This is the left brow horn of a toy triceratops, a see-through blue accent that children of three and up will grab. The head offers a flat seat on a round boss, with a socket in its middle that opens into the hollow head. From the seat's centre, with z along the socket's axis toward the horn's tip and x to the toy's left, the seat's normal leans 33 degrees from z toward x. The socket is 14.25 mm across at z -11 and widens outward by 0.7 degrees a side. The boss is 21.4 mm across, with its edge rounded by 1.4 mm. The horn must hold a pull of 90 N along z and survive falls. It may show no screw. The yearly need is 60,000.

Clear, tough and grabbed by children: that points to polycarbonate, injection moulded. With no screw allowed, the horn is cemented.

A spigot reaches 8 mm down the socket. It is 14.2 mm across at its end and has the socket's draft, so it slides in freely and fits closely once home. The horn's base is 16.6 mm across the axis and cut to the slanted seat, which also stops it from turning. The ring of seat around the socket is about 60 mm², so 90 N is only 1.5 MPa there, even without the spigot's help.

The horn reaches 30 mm along the axis, curves forward and down, and ends in a blunt tip of about 1 mm radius. A tapered core runs up from the spigot to z 26, so that the thick base sinks less as it cools. Polycarbonate is best kept to about 4 mm, or it can sink or show bubbles. A core that tapers straight from the spigot to z 22 would leave about 6 mm on the horn's upper side between z 5 and 15, and again just past its end. So the core is still 10.2 mm across at z 8, with its centre at y -0.5, and tapers straight from there to its end in the spigot and to the one at z 26, 1.2 mm across with its centre at y -4.7. It leaves about 1.1 mm at the spigot's thinnest place, about 4 mm at most in the horn beside it, and just under 5 mm in the tip, where the first mouldings must be looked at for bubbles.

The part in CadQuery (millimetres):

```python
"""Horn left."""

import math
import cadquery as cq

DRAFT = 0.7  # of bosses, ribs and bores
TAPER = math.tan(math.radians(DRAFT))
HORN_X, HORN_SEAT, HORN_SEAT_WAY, HORN_ANGLE = 18, (-107, 136.4), (0.55, -0.71, 0.44), 150
HORN = ((-97, 130.6, 8.6, 150), (-107, 136.4, 8.3, 150), (-114.5, 140.6, 7.4, 155), (-122, 143.3, 5.6, 167), (-129, 144.2, 3.8, 180), (-134.5, 143.6, 2.3, 193), (-136.8, 143, 1.1, 197))
HORN_SPIGOT = 14.2
HORN_SPIGOT_DEPTH = 8


def drafted(start, way, length, d):
    """A post or cored hole of size d at start, which widens by its draft."""
    return cq.Workplane(obj=cq.Solid.makeCone(d / 2, d / 2 + length * TAPER, length, cq.Vector(*start), cq.Vector(*way)))


def frame(at, angle, x=0):
    """The place of a piece on the centre line: x stays x, and z looks the way of angle."""
    way = (0, math.cos(math.radians(angle)), math.sin(math.radians(angle)))
    return cq.Plane(origin=(x, *at), xDir=(1, 0, 0), normal=way).location


def circle(r, place):
    return cq.Wire.makeCircle(r, cq.Vector(0, 0, 0), cq.Vector(0, 0, 1)).moved(place)


def bent_cone(rows, x=0):
    """A horn through circles (y, z, radius, heading)."""
    return cq.Solid.makeLoft([circle(r, frame((y, z), heading, x)) for y, z, r, heading in rows])


HORN_PLACE = frame(HORN_SEAT, HORN_ANGLE, HORN_X)


def horn_seat_plane():
    way = cq.Vector(*HORN_SEAT_WAY).normalized()
    return cq.Plane(origin=(HORN_X, *HORN_SEAT), xDir=cq.Vector(1, 0, 0) - way * way.x, normal=way)


def horn_core():
    """It stays wide up to z = 8, so that the horn's upper side is about 4 mm thick at most."""
    rows = ((0, -HORN_SPIGOT_DEPTH - 1, HORN_SPIGOT / 2 - 1.1), (-0.5, 8, 5.1), (-4.7, 26, 0.6))
    return cq.Workplane(obj=cq.Solid.makeLoft([circle(r, cq.Location(cq.Vector(0, y, z))) for y, z, r in rows], True))


def make_horn_left():
    seat = cq.Plane(HORN_PLACE.inverse * horn_seat_plane().location)
    above = cq.Workplane(seat).rect(100, 100).extrude(60)
    below = cq.Workplane(seat).workplane(offset=0.2).rect(100, 100).extrude(-60)
    horn = cq.Workplane(obj=bent_cone(HORN, HORN_X).moved(HORN_PLACE.inverse)).intersect(above)
    spigot = drafted((0, 0, -HORN_SPIGOT_DEPTH), (0, 0, 1), HORN_SPIGOT_DEPTH + 8, HORN_SPIGOT).intersect(below)
    return horn.union(spigot).cut(horn_core())


result = make_horn_left()
```
